Behind the bent nose sheet of an outdoor robot lie a foam gasket and a 3 mm clear pane, and this piece clamps both and carries the sensors (about 0.13 kg); 100 a year. From the nose's centre, y to the left and z up, ten M3 screws come through the sheet at (0, 32), (0, -18), (±104, ±32) and (±128, ±25). Two 24 mm lamps look out at (-86, 13) and (-86, -17) with ears 36 mm apart across, a camera with a 25 mm snout at (-40, 10) with ears 43 mm apart upright, and a scanner through a 114 x 23 mm slot at (44, 13), its bracket held at (29, -31) and (59, -31); frame rails leave 74 mm of height and the sides 304 mm of width.

The plate is a clamp and a mounting at once, so all its screws should end in it and no loose nuts should lie in the nose. I laser-cut it from 4 mm 6061 and tap eighteen M3 holes. At 0.5 mm pitch, 4 mm gives eight turns of thread.

The outline is 280 × 73 mm with 4 mm corners. It clears the rails by 0.5 mm above and below, and it reaches past the outermost screws so that the gasket is pressed along its whole edge.

The openings are 26 mm for the lamps, 28 mm for the camera and the full slot for the scanner. Lamps and snout can therefore stand inside the plate's thickness, close to the pane. The web between the two lamp openings is 4 mm, as wide as the plate is thick. The sensors weigh little, so that web only has to survive handling.

CAD program (CadQuery, mm):

```python
"""Sensor plate. Origin at the nose's centre, on the plate's back; x points to the robot's left, y up, z forward to the pane."""

import cadquery as cq

RIGHT, LEFT = SIDES = (-1, 1)  # along x
LAMPS, LAMP_PORT = ((-86, 13), (-86, -17)), 26
CAMERA, CAMERA_PORT = (-40, 10), 28
SCANNER, SCANNER_SLOT = (44, 13), (114, 23)
PANE_SCREWS = [(0, 32), (0, -18)] + [(s * y, up * z) for y, z in ((104, 32), (128, 25)) for s in SIDES for up in SIDES]
PANE_SIZE = (280, 73)
SENSOR_PLATE_T = 4
LAMP_EARS = 36
CAMERA_EARS = 43
SCANNER_SHELF = -18
BRACKET_HOLES = 30
BRACKET_DROP = 13


def around(centre, offsets):
    return [(centre[0] + x, centre[1] + y) for x, y in offsets]


SENSOR_SCREWS = [place for lamp in LAMPS for place in around(lamp, [(s * LAMP_EARS / 2, 0) for s in SIDES])] + around(CAMERA, [(0, s * CAMERA_EARS / 2) for s in SIDES])
BRACKET_SCREWS = [(SCANNER[0] + s * BRACKET_HOLES / 2, SCANNER_SHELF - BRACKET_DROP) for s in SIDES]

plate = (
    cq.Workplane("XY")
    .rect(*PANE_SIZE)
    .extrude(SENSOR_PLATE_T)
    .edges("|Z")
    .fillet(4)
    .faces(">Z")
    .workplane(origin=(0, 0, 0))
    .pushPoints(LAMPS)
    .hole(LAMP_PORT)
    .pushPoints([CAMERA])
    .hole(CAMERA_PORT)
    .pushPoints([SCANNER])
    .slot2D(*SCANNER_SLOT)
    .cutThruAll()
    .pushPoints(PANE_SCREWS + SENSOR_SCREWS + BRACKET_SCREWS)
    .hole(3)
)

result = plate
```
